Wanted: the member that carries the rear castor in the near leg of a pallet robot, 200 a year. Datum: floor under the robot's middle, x forward; the near side is −y.

- Castor: top face at z 165, centre x −510, y −504, four tapped M8 holes at ±42 mm. It brings 3.3 kN upward, through wheels that trail 28 mm behind its centre and swivel all round.
- Deck: underside at z 177, flat on this member, with one M4 screw at x −667, y −398.
- Inner wall: y −378 to −386, full height.
- End plate: x −687 to −693, reaching out to y −518 at this height.
- Cross rib: face at x −403.
- Outer wall: inner face y −622, but only forward of x −448 at this height. An M5 cover screw ends at y −622, x −433, z 164.
- Lamps round the outer corner: inner faces at x −686 and y −621, up to z 166.

The castor's height above the floor must not depend on weld distortion.

Exactly 12 mm lies between castor and deck, so I fill it with one 12 mm S355 plate, laser-cut. The castor's M8 screws go in from above, countersunk so the deck lies flat.

The outer wall ends ahead of the castor, so I check the plate as if the inner wall alone held it. The castor's centre lies 118 mm from that wall, and its wheels can swing 28 mm further out: 3300 x 146 mm = 482 N m. Over 284 mm of length that gives 482,000 / (284 x 12² / 6) = 71 MPa. The rib and end plate help further.

An 80 mm tab enters the inner wall and a 40 mm tab the end plate. Their notches set the height, so it comes from cut edges and not from how the plate is held for welding.

Along the outside the edge steps in to y −618 and x −683, with a 48 mm corner radius, which keeps 3 mm off the lamps. A small notch clears the cover screw's tip. The deck's M4 thread is cut straight into the plate.

The model, in FreeCAD:

```python
"""Near bridge."""

import math
import FreeCAD as App
import Part
from FreeCAD import Vector

Z = Vector(0, 0, 1)
BOTH = (-1, 1)
LENGTH = 1426
WIDTH = 1296
BUMPER_OUT = 18
BODY_X, BODY_Y, CORNER_R = LENGTH / 2 - BUMPER_OUT, WIDTH / 2 - BUMPER_OUT, 60
SKIN = 2
FRAME_X, FRAME_Y = BODY_X - SKIN, BODY_Y - SKIN
DECK_Z, DECK_T = 180, 3
SKIRT_X = 445
LAMP_Y = 528
SKIRT_SCREW_X = (-433, 0, 433)
PLATE = 6
THICK = 8
WALL_TOP = DECK_Z - DECK_T
END_X = FRAME_X - PLATE
SLOT_Y = 378
LEG_IN, LEG_OUT = SLOT_Y + THICK, FRAME_Y - PLATE
LEG_Y = (LEG_IN + LEG_OUT) / 2
TAB = 40
FIT = 0.2
WELL_X = (-185, 590)  # between these x the leg has no floor
CLEAT_IN = 12
BRIDGE_T = 12
DECK_SCREWS = [(x, LEG_IN + CLEAT_IN) for x in (-667, -100, 437)] + [(x, LEG_OUT - CLEAT_IN) for x in (-382, 382)]
LEG_RIBS = (-400, WELL_X[0] - PLATE / 2)
REAR_CASTOR = (WALL_TOP - BRIDGE_T, 125, 28, 40, 42)
REAR_CASTOR_X = -510
BRIDGE_TABS = (REAR_CASTOR_X, LEG_IN + 60)  # x of the tab in the inner wall, y of the one in the end plate; their notches set the castor's height
CLEAR = {3: 3.4, 4: 4.5, 5: 5.5, 6: 6.6, 8: 9}
SUNK_HEAD = 2.24


def square(half, about=(0, 0)):
    return [(about[0] + a * half, about[1] + b * half) for a in BOTH for b in BOTH]


def field(u0, u1, v0, v1):
    """A block of the bridge's thickness, at its height."""
    return Part.makeBox(u1 - u0, v1 - v0, BRIDGE_T, Vector(u0, v0, WALL_TOP - BRIDGE_T))


def holes(d, points):
    return [Part.makeCylinder(d / 2, BRIDGE_T, Vector(x, y, WALL_TOP - BRIDGE_T)) for x, y in points]


def tabs(places, v0, v1, width=TAB):
    return [field(u - width / 2, u + width / 2, v0, v1) for u in places]


def notches(places, v0, v1, width=TAB):
    """The room for tabs of this width."""
    return tabs(places, v0, v1, width + 2 * FIT)


def countersunk(d, starts, way, depth):
    r, head = CLEAR[d] / 2, SUNK_HEAD * d / 2
    cutters = []
    for p in starts:
        cutters.append(Part.makeCylinder(r, depth, Vector(*p), way))
        cutters.append(Part.makeCone(head, r, head - r, Vector(*p), way))
    return cutters


hand = -1

rib, lamp = LEG_RIBS[0] - PLATE / 2, 10
bottom = WALL_TOP - BRIDGE_T
left, back = lamp - FRAME_X, FRAME_Y - lamp
r = CORNER_R - SKIN - lamp
points = [
    (left, back - r),
    (left, LAMP_Y - 10),
    (-END_X, LAMP_Y - 10),
    (-END_X, LEG_IN),
    (rib, LEG_IN),
    (rib, LEG_OUT),
    (-SKIRT_X, LEG_OUT),
    (-SKIRT_X, back),
    (left + r, back),
]
sides = Part.makePolygon([Vector(x, y, bottom) for x, y in points])
bend = r * (1 - math.sqrt(0.5))
corner = Part.Arc(
    Vector(left + r, back, bottom),
    Vector(left + bend, back - bend, bottom),
    Vector(left, back - r, bottom),
).toShape()
plate = Part.Face(Part.Wire(sides.Edges + [corner])).extrude(Z * BRIDGE_T)

plate = plate.multiFuse(
    tabs(BRIDGE_TABS[:1], SLOT_Y, LEG_IN, 2 * TAB)
    + [field(-FRAME_X, -END_X, BRIDGE_TABS[1] - TAB / 2, BRIDGE_TABS[1] + TAB / 2)]
).removeSplitter()

cutters = notches(SKIRT_SCREW_X[:1], LEG_OUT - 4, LEG_OUT, 8)  # room for a screw's tip
cutters += holes(4, DECK_SCREWS[:1])
cutters += countersunk(8, [(*p, WALL_TOP) for p in square(REAR_CASTOR[-1], (REAR_CASTOR_X, LEG_Y))], -Z, BRIDGE_T)
for cutter in cutters:
    plate = plate.cut(cutter)
plate = plate.removeSplitter()

if hand < 0:
    plate = plate.mirror(Vector(0, 0, 0), Vector(0, 1, 0))

result = plate
Part.show(result)
```
